Between strokes the user parks an airbrush on the compressor, nose down, in a holder that can be swung so that the hose hangs clear of hot parts. The airbrush is 12 mm in diameter, tapers towards its nose, weighs about 2 N, and has its trigger on top and its air connection below; it slides in nose first. The holder stands in a fixed socket with a 1:10 taper hole, 10.5 mm across at the top face and 10.5 mm deep, in which it must turn stiffly and from which it must pull out by hand. The airbrush should lie about 21 mm above that face, a knock can push there with 50 N from any side, and 20,000 are needed a year.

The cradle is a tapered tube, tilted 27° so that the airbrush slides in and stays by its own weight. Inside it measures 13.4 mm at the tail and 12 mm where the closed hood begins, then narrows to 7.4 mm round the nose. Behind the hood the top is open for the trigger, and the underside is cut back at the tail for the air connection.

The pin has the socket's taper but is 0.06 mm larger, and the post's shoulder stands 1.2 mm above the socket. It can wedge down as the mouldings vary, and friction holds it at any angle.

Between pin and cradle the post is a cross of ribs, 14 mm wide, which sinks far less than a solid post would. It doesn't cool evenly: one rib is 2.2 mm thick and the other 4.5 mm, which takes about (4.5 / 2.2)² = 4 times as long and may still sink a little. The pin below it has the same cross inside its taper. A knock in line with the thinner rib is the worst: 50 × 21 / 50 mm³ = 21 MPa at the socket's face, about half the yield of ABS, so it bears a knock but not a lasting load. It is injection-moulded, parted on its middle plane, with a slide for the inside of the cradle.

The model, in FreeCAD:

```python
"""Airbrush holder. A slanted cradle, closed round the airbrush's nose and forked at its tail. Its cross-ribbed post turns stiffly in the socket, to swing the hose clear of the compressor's hot parts."""

import math

import FreeCAD as App
import Part
from FreeCAD import Vector

POST_W, POST_WEB, POST_RIB, POST_RIB_T, POST_H = 14, 2.2, 7.5, 4.5, 21
CRADLE_TILT, CRADLE_NOSE, CRADLE_HOOD, CRADLE_FORK, CRADLE_TAIL, CRADLE_RADII, CRADLE_WALL = 27, -20, -7, 6, 17, (5.6, 7.9, 8.6), 1.9
CRADLE = App.Placement(Vector(0, 0, POST_H), App.Rotation(Vector(0, 1, 0), 90 - CRADLE_TILT))
RIB_TAPER = 5
SWIVEL_D, SWIVEL_L, SWIVEL_TAPER, SWIVEL_ROOM, SWIVEL_TIGHT = 10.5, 10.5, 1 / 10, 1.2, 0.06


def polygon_face(points):
    """A flat face from its corners."""
    return Part.Face(Part.makePolygon(points + points[:1]))


def turned(*corners):
    """A solid about Z from (radius, z) corners."""
    face = polygon_face([Vector(r, 0, z) for r, z in corners])
    return face.revolve(Vector(0, 0, 0), Vector(0, 0, 1), 360)


def swivel_pin(short=0, tight=0):
    """A self-holding taper through the socket's top face, with room to wedge deeper or higher as the mouldings vary."""
    top, tip = SWIVEL_ROOM, short - SWIVEL_L
    return turned((0, top), *[((SWIVEL_D + tight + z * SWIVEL_TAPER) / 2, z) for z in (top, tip)], (0, tip - 0.2))


def cradle_form(inset):
    """The cradle's cone about Z; inset CRADLE_WALL is its hollow."""
    return turned((0, CRADLE_NOSE), *[(r - inset, z) for r, z in zip(CRADLE_RADII, (CRADLE_NOSE, CRADLE_HOOD, CRADLE_TAIL))], (0, CRADLE_TAIL))


def section(corners, y, inset, fillet):
    """A wire at y, drawn in by inset from convex anticlockwise (x, z) corners, the topmost ones rounded."""
    points = [Vector(x, y, z) for x, z in corners]
    top = max(p.z for p in points)
    inward = [Vector(p.z - q.z, 0, q.x - p.x).normalize() for p, q in zip(points, points[1:] + points[:1])]
    runs = []
    for i, p in enumerate(points):
        a, b = inward[i - 1], inward[i]
        mitre = (a + b) * (1 / (1 + a.dot(b)))
        if fillet and p.z == top:
            centre, radius = p + mitre * fillet, fillet - inset
            runs.append([centre - n * radius for n in (a, (a + b).normalize(), b)])
        else:
            runs.append([p + mitre * inset])
    edges = []
    for run, following in zip(runs, runs[1:] + runs[:1]):
        if len(run) == 3:
            edges.append(Part.Arc(*run).toShape())
        edges.append(Part.LineSegment(run[-1], following[0]).toShape())
    return Part.Wire(edges)


def drafted(corners, fillet=0, reach=10, taper=1):
    """A solid that narrows both ways from the XZ plane."""
    inset = reach * math.tan(math.radians(taper))
    sections = [section(corners, y, d, fillet) for y, d in ((-reach, inset), (0, 0), (reach, inset))]
    return Part.makeLoft(sections, True, True)


# The fork and the hood overlap, and both run out past the cone that trims them
fork_end = 2 * (CRADLE_HOOD + 1) - CRADLE_TAIL
fork = drafted([(10, fork_end), (10, CRADLE_FORK), (4, CRADLE_TAIL), (-6, CRADLE_TAIL), (-3, fork_end)], fillet=6)
hood = drafted([(-10, CRADLE_NOSE - 1), (1, CRADLE_NOSE - 1), (1, CRADLE_HOOD + 2), (-10, CRADLE_HOOD)])
cradle = fork.fuse(hood).translated(Vector(0, 0, -0.1)).common(cradle_form(0))
cradle.Placement = CRADLE
hollow = cradle_form(CRADLE_WALL)
hollow.Placement = CRADLE

web = polygon_face([
    Vector(-POST_W / 2, -POST_WEB / 2, -POST_H),
    Vector(POST_W / 2, -POST_WEB / 2, -POST_H),
    Vector(POST_W / 2, -POST_WEB / 2, POST_H),
    Vector(-POST_W / 2, -POST_WEB / 2, POST_H - 7),
]).extrude(Vector(0, POST_WEB, 0))
rib_lean = POST_H * math.tan(math.radians(RIB_TAPER))
rib_sides = polygon_face([
    Vector(-POST_W, -POST_RIB - rib_lean, -POST_H),
    Vector(-POST_W, POST_RIB + rib_lean, -POST_H),
    Vector(-POST_W, POST_RIB - rib_lean, POST_H),
    Vector(-POST_W, -POST_RIB + rib_lean, POST_H),
]).extrude(Vector(2 * POST_W, 0, 0))
rib_reach = POST_RIB + 2
rib_root = POST_RIB_T / 2
rib_edge = rib_root - rib_reach * math.tan(math.radians(0.7))
# The ribs end inside the cradle
ribs = polygon_face([
    Vector(rib_root, 0, -POST_H),
    Vector(rib_edge, rib_reach, -POST_H),
    Vector(-rib_edge, rib_reach, -POST_H),
    Vector(-rib_root, 0, -POST_H),
    Vector(-rib_edge, -rib_reach, -POST_H),
    Vector(rib_edge, -rib_reach, -POST_H),
]).extrude(Vector(0, 0, 2 * POST_H - 2))
ribs = ribs.common(rib_sides).fuse(web)

post = (
    Part.makeCylinder(POST_W, 2 * POST_H, Vector(0, 0, SWIVEL_ROOM))
    .fuse(swivel_pin(SWIVEL_ROOM, SWIVEL_TIGHT))
    .common(ribs)
)
result = post.fuse(cradle).cut(hollow).removeSplitter()
Part.show(result)
```
